The upper, fixed half of a telescopic leg rod on a walking aid. Heights are from the tube's lower end; the tube's top hangs 52 mm below the drive axis.

- Top: a root plug, 15.4 × 11.4 mm with R1.9 corners and 16 mm long, held by a 3 mm cross pin 8 mm below the tube's top. The root's shoulder above it is 18 × 14 mm.
- Inside: a 2 mm buffer, then a slider with 15 mm of head, piston and stop ring, which travels 170 mm. The piston is 15.2 × 11.2 mm.
- Bottom: a guide liner, 15.4 × 11.4 mm and 25 mm long, under a collar with an M2 screw in each narrow side at height 3.5.
- A stud 5 mm across stands out of the rear wide face, and rises to height 85 when the rod is shut.
- Load: 12 N·m about the drive axis, fore and aft, with the leg force up to 430 mm from that axis.
- Sweat and rain. 4,000 a year.

The stack sets the length: 16 + 2 + 15 + 170 + 25 = 228 mm. The section is constant, so I saw it from drawn 6061-T6 tube, 18 × 14 mm with a 1.2 mm wall. That leaves a 15.6 × 11.6 mm bore, with 0.2 mm a side for the piston.

Bending is worst just below the root plug. There 12 × (430 − 68)/430 = 10 N·m gives about 40 MPa, a small part of what the alloy carries.

The stud needs a way up the back. The slot ends in a radius centred at 87, so the stud never strikes the slot's end. Play sets the width: the liner has 0.1 mm of play a side in this tube, the slider 0.15 mm in the liner, and the stud's carriage 0.15 mm in the slider. That is 0.4 mm in all, and twist adds to it. A slot 5.4 mm wide would leave the stud 0.2 mm a side, too little by at least 0.2 mm, and the stud would rub. So the slot is 7 mm wide. That leaves 1 mm a side, of which 0.6 mm is for twist: 5° at the back face, 7 mm from the tube's middle, and about all that these plays allow. The slots in the liner and the collar are 5.4 mm wide, so I ask their designers for 7 mm as well, or the stud rubs there instead. The slot stops well below the most heavily bent part.

The cross pin's hole goes through the narrow sides, near the neutral line of fore-and-aft bending. The M2 holes are tapped in the wall. Anodising comes last, against sweat and for a hard sliding bore.

The model, in CadQuery:

```python
"""Outer tube. z runs up from its lower end."""

import cadquery as cq

PIN_DROP = 41
OUTER = (18, 14, 3.2)
TUBE_WALL = 1.2
TUBE_TOP, OUTER_L, INNER_L = 11, 228, 220
PLUG_L = 16
ROOT_PIN_Z = -19
BUFFER_T = 2
HEAD_T = 2
COLLAR_SCREW_Z = 3.5
STUD_UP = 32
CARRIAGE_TRAVEL = 65
SHUT_REACH = PIN_DROP + TUBE_TOP + PLUG_L + BUFFER_T + HEAD_T + INNER_L - STUD_UP
STUD_SLOT_W = 7  # the 5 mm stud has up to 0.4 of play a side, and twists as well
STUD_SLOT_Z = PIN_DROP + TUBE_TOP + OUTER_L - SHUT_REACH + CARRIAGE_TRAVEL + BUFFER_T


def grown(size, by):
    """A rounded rectangle (width, depth, corner), larger by so much all round."""
    return size[0] + 2 * by, size[1] + 2 * by, max(size[2] + by, 0) if size[2] else 0


def rounded_bar(size, length):
    width, depth, corner = size
    return (
        cq.Workplane("XY")
        .box(width, depth, length, centered=(True, True, False))
        .edges("|Z")
        .fillet(corner)
    )


def stud_slot():
    """The ball stud's way up the back of a rod."""
    return (
        cq.Workplane("XZ")
        .slot2D(2 * STUD_SLOT_Z + STUD_SLOT_W, STUD_SLOT_W, 90)
        .extrude(-OUTER[1])
    )


def cross_hole(z, radius):
    return cq.Workplane("YZ").center(0, z).circle(radius).extrude(OUTER[0], both=True)


tube = (
    rounded_bar(OUTER, OUTER_L)
    .cut(rounded_bar(grown(OUTER, -TUBE_WALL), OUTER_L))
    .cut(cross_hole(OUTER_L + TUBE_TOP + ROOT_PIN_Z, 1.5))
    .cut(cross_hole(COLLAR_SCREW_Z, 1))  # M2
    .cut(stud_slot())
)

result = tube
```
